300,000 a year of a tiny pinion that takes the drive off a servo motor at up to 19,000 rpm at 4.8 V, and holds 1.4 mN m when stalled at 6 V.

Heights are from the end of the motor shaft, in mm. The shaft is 0.8 in diameter, with a straight knurl 0.85 across between 1.4 and 0.6 below its end. The motor's nose is 1.8 below the end, and the shaft can float 0.3 along its axis. The wheel to be driven, at 5:1, stands 5.2 away: 45 teeth, module 0.195, pressure angle 25°, profile shift -0.65, addendum 1.05 modules. Its face lies between 1.0 and 0.2 below the shaft's end, and it can float 0.2. The mesh is greased.

For 5:1 against 45 teeth the pinion has nine. A profile shift of +0.3 brings the pair out at 5.2 mm centres and thickens the small teeth at their roots.

The load is light: 1.4 N mm at a pitch radius of 0.88 mm is 1.6 N, so plain PA6 serves, injection moulded. The teeth are 2.0 mm long and overlap the wheel's face wherever the two parts float.

The bore is blind and 1.4 mm deep. The shaft's end therefore sets the height when the pinion is pressed on, and leaves 0.4 mm over the motor's nose, more than the 0.3 mm float. At 0.78 mm the bore only centres; the knurl bites in and carries the torque. About 0.27 mm of nylon remains between bore and tooth roots. The closed end gives the gate a solid place, and its tooth tips are bevelled.

The part in CadQuery (millimetres):

```python
"""Motor pinion. Heights here are from its open lower end; the end of the motor shaft comes at z = 1.4."""

from math import acos, cos, degrees, pi, radians, sin, tan
import cadquery as cq

PRESSURE_ANGLE, BACKLASH, TOOTH_BEVEL = 25, 0.04, 0.15
FIRST_PINION = (0.195, 9, 0.3, 0.9, 0.95)
PINION_FACE = 2.0
PINION_BORE_L = 1.4
PINION_PRESS = 0.02
MOTOR_SHAFT = 0.8


def polar(radius, angle):
    return radius * cos(radians(angle)), radius * sin(radians(angle))


def tip_radius(teeth):
    module, count, shift, addendum, _ = teeth
    return module * (count / 2 + shift + addendum)


def spur(z, teeth, first=180):
    """Involute teeth, radial below the base circle, with roots that are tangent to both flanks; a tooth stands at the angle first."""
    module, count, shift, _, depth = teeth
    alpha, pitch_r, pitch = radians(PRESSURE_ANGLE), module * count / 2, 360 / count
    base_r, foot_r, tip_r = pitch_r * cos(alpha), pitch_r + module * (shift - depth), tip_radius(teeth)
    thickness = module * (pi / 2 + 2 * shift * tan(alpha)) - BACKLASH / 2
    start_r = max(base_r, foot_r)
    radii = [start_r + (tip_r - start_r) * (k / 5) ** 1.5 for k in range(6)]
    half = [degrees(thickness / (2 * pitch_r) + tan(alpha) - alpha - tan(acos(base_r / r)) + acos(base_r / r)) for r in radii]
    gap = radians(pitch / 2 - half[0])
    slope = gap + acos(base_r / start_r)
    root_r = foot_r * (cos(gap) - sin(gap) * (1 - sin(slope)) / cos(slope))
    outline = cq.Workplane("XY", origin=(0, 0, z)).moveTo(*polar(foot_r, first - half[0]))
    for at in (first + k * pitch for k in range(count)):
        rising = [polar(r, at - a) for r, a in zip(radii, half)]
        falling = [polar(r, at + a) for r, a in zip(radii, half)][::-1]
        if foot_r < base_r:
            outline = outline.lineTo(*rising[0])
        outline = (
            outline.spline(rising[1:], includeCurrent=True)
            .threePointArc(polar(tip_r, at), falling[0])
            .spline(falling[1:], includeCurrent=True)
        )
        if foot_r < base_r:
            outline = outline.lineTo(*polar(foot_r, at + half[0]))
        outline = outline.threePointArc(polar(root_r, at + pitch / 2), polar(foot_r, at + pitch - half[0]))
    return outline.close()


def bevelled_end(radius, z, size):
    """The corner that a lead-in takes off teeth that end at height z."""
    return (
        cq.Workplane("XZ")
        .polyline([(radius - 2 * size, z + size), (radius + size, z - 2 * size), (radius + size, z + size)])
        .close()
    )


pinion = (
    spur(0, FIRST_PINION)
    .extrude(PINION_FACE)
    .cut(bevelled_end(tip_radius(FIRST_PINION), PINION_FACE, TOOTH_BEVEL).revolve(360, (0, 0, 0), (0, 1, 0)))
    .faces("<Z")
    .workplane(origin=(0, 0, 0))
    .cskHole(MOTOR_SHAFT - PINION_PRESS, MOTOR_SHAFT + 2 * 0.08, 90, PINION_BORE_L)  # blind: the shaft's end sets its height
)

result = pinion
```
